Part of a parallelogram leg on a walking robot: one of two upper bars that keep the foot upright.

- Hip end, the datum: a flanged plastic bush, 10 mm outside and 9 mm long under its flange, turns on an 8 mm pin. The flange faces outward.
- Knee end, 238 mm away: a pin with an 8 mm shank and a head 12.5 mm across and 4 mm high clamps the bar against a 12 mm sleeve on its inner face. The head may not stand proud.
- Between the sleeve's plane and the hip's side plate there is 9.6 mm for the bar, after the bush's flange.
- The lower bar's pivots lie 55 mm below and move in parallel.
- Load: 38 N sideways at the knee; assume that the hip end is free to tilt.
- The robot is close to its weight limit.
- Quantity: 8 a year.

Sideways bending governs, and weight matters. I mill the bar from 6061-T6 flat, 25 mm high and 9.53 mm thick, with round ends, and ream both pivots in one set-up so that their distance repeats.

The hip hole is 10 mm, chamfered to lead the bush in. The knee has an 8 mm hole with a 13 mm counterbore, 4.2 mm deep, which leaves 5.3 mm under the pin's head. Bending is largest there: 38 N × 238 mm = 9.0 N m. Through the hole and counterbore that gives about 46 MPa, far below the alloy's yield.

A groove from below lightens the bar. It is 5 mm wide and 18 mm deep, in the middle of the thickness. It removes 38 % of the section, yet only 10 % of the sideways modulus, because the outer faces stay. It ends about 15.5 mm short of each pivot's centre.

The model, in build123d:

```python
"""Upper near link, drawn lying flat: the hip's axis is the origin, x runs to the knee, y is up on the robot, and z runs outward from the inner face.
The guard and its screws, named below, belong to the lower bar only."""

from build123d import *

LEAD_IN = 0.4
HIP_X, LINK_L, ROD_PIN = 40, 238, 209
LINK_H = 25
LINK_T = 9.53
GROOVE_W, GROOVE_DEPTH, GROOVE_CUTTER, GROOVE_END = 5, 18, 63, 44  # lightens each bar from below
PIN_HOLE = 8
PIN_THREAD = 6
PIN_SEAT = (13, 4.2)
LINK_BUSH = (8, 10, 10, 15)
GUARD_SCREWS = (83, 97)
GUARD_TAP = 9
HANGING = (Align.CENTER, Align.CENTER, Align.MAX)


def mouths(piece, diameter):
    """The rims of the piece's holes of that diameter."""
    return piece.edges().filter_by(GeomType.CIRCLE).filter_by(lambda e: e.is_closed and abs(2 * e.radius - diameter) < 0.01)


def groove_span(near, lower):
    """Where the middle of the groove's cutter starts and ends: clear of the pins and of the guard's screws."""
    return GROOVE_END + (GUARD_SCREWS[-1] - HIP_X) * (near and lower), (ROD_PIN if lower else LINK_L) - GROOVE_END


GROOVE_Y = GROOVE_DEPTH - (LINK_H + GROOVE_CUTTER) / 2
near = True
lower = False

pins = [(LINK_L, 0)] + [(ROD_PIN, 0)] * lower
with BuildPart() as bar:
    with BuildSketch():
        SlotCenterPoint((LINK_L / 2, 0), (LINK_L, 0), LINK_H)
    extrude(amount=LINK_T)
    with Locations((0, 0, LINK_T)):
        Hole(LINK_BUSH[1] / 2)  # H7, for the bush
        with Locations(*pins):
            if near:
                CounterBoreHole(PIN_HOLE / 2, PIN_SEAT[0] / 2, PIN_SEAT[1])
            else:
                Hole(PIN_THREAD / 2)
    chamfer(mouths(bar, LINK_BUSH[1]), LEAD_IN)
    if near:
        chamfer(mouths(bar, PIN_HOLE).group_by(Axis.Z)[-1], LEAD_IN)
    start, end = groove_span(near, lower)
    with BuildSketch(Plane.XY.offset(LINK_T / 2)):
        SlotCenterPoint(((start + end) / 2, GROOVE_Y), (end, GROOVE_Y), GROOVE_CUTTER)
    extrude(amount=GROOVE_W / 2, both=True, mode=Mode.SUBTRACT)
    if near and lower:
        with Locations(*[Location((x - HIP_X, -LINK_H / 2, LINK_T / 2), (90, 0, 0)) for x in GUARD_SCREWS]):
            Cylinder(2, GUARD_TAP, align=HANGING, mode=Mode.SUBTRACT)  # M4 for the guard

result = bar.part
```
